The last stage of a vacuum ejector takes in a jet, adds suction air and passes everything to the exhaust. This part forms that stage. Heights count from its lower end.

- It stands on a plug with an exhaust passage about 5 mm wide
- The first diffuser stands on its top at 23.6 mm, centred by a 4.97 mm spigot; that part's tip reaches 2.8 mm down and blows a 2.6 mm jet
- Housing bore: about 7.2 mm, open to the exhaust below 2.5 mm and to the suction space from 14.8 to 24 mm. A 5.5 x 1 mm O-ring must seal between them
- Flow: about 95 L/min of driving air plus 70 L/min sucked in, as free air
- Load from above: 24 N, or 36 N at proof
- Dry air, 5 to 50 °C
- 30,000 pieces a year, one per ejector

All the air, about 165 L/min, leaves through this piece, so its bore must take in a wide stream and then slow it down. It is turned from aluminium bar, which gives a smooth bore in line with the socket for the stage above.

That socket is 5 mm across and holds the first diffuser's spigot with 0.015 mm play a side. Two 3 mm cross holes admit suction air round the tip. A 60 degree entry then leads both streams into a 3.5 mm throat, 0.45 mm larger all round than the 2.6 mm jet.

Over the last 10 mm the bore widens from 3.5 to 4.8 mm. The area nearly doubles, from 9.6 to 18.1 mm², so the air slows and regains pressure before the exhaust. The cone is only about 7 degrees, because a steep one would let the stream leave the wall.

The O-ring groove lies at 8.5 mm, between exhaust and suction space, and leaves 0.9 mm of wall.

The model, in CadQuery:

```python
"""Second diffuser."""

from math import radians, tan
import cadquery as cq

THICK = 16
DRAFT = 0.5  # degrees a side, by which the housing's bore narrows upward
RING_GROOVE = 1.3
BORE_D = 7.6
PLUG_H = 14
SECOND_H = 23.6
SECOND_THROAT = 3.5
SPIGOT_D = 5
SECOND_D = 6.8
SECOND_RING = 8.5
SUCTION_D = 3
SECOND_SUCTION = 20.3


def turn(corners):
    """Revolves (diameter, height) corners about z."""
    return (
        cq.Workplane("XZ")
        .polyline([(d / 2, z) for d, z in corners])
        .close()
        .revolve(360, (0, 0, 0), (0, 1, 0))
    )


def groove(at, root, width=RING_GROOVE):
    return (
        cq.Workplane("XY", origin=(0, 0, at - width / 2))
        .circle(THICK / 2)
        .circle(root / 2)
        .extrude(width)
    )


def jet_bore(z):
    return BORE_D - 2 * z * tan(radians(DRAFT))


floor = SECOND_SUCTION - 1.9
diffuser = turn([(4.8, 0), (SECOND_D, 0), (SECOND_D, SECOND_H), (SPIGOT_D, SECOND_H), (SPIGOT_D, floor), (4.5, floor),
                 (SECOND_THROAT, floor - 0.87), (SECOND_THROAT, 10)])
diffuser = diffuser.cut(groove(SECOND_RING, round(jet_bore(PLUG_H + SECOND_RING) - 1.6, 1)))
suction = (
    cq.Workplane("XZ", origin=(0, 0, SECOND_SUCTION))
    .circle(SUCTION_D / 2)
    .extrude(SECOND_D, both=True)
)
diffuser = diffuser.cut(suction)

result = diffuser
```
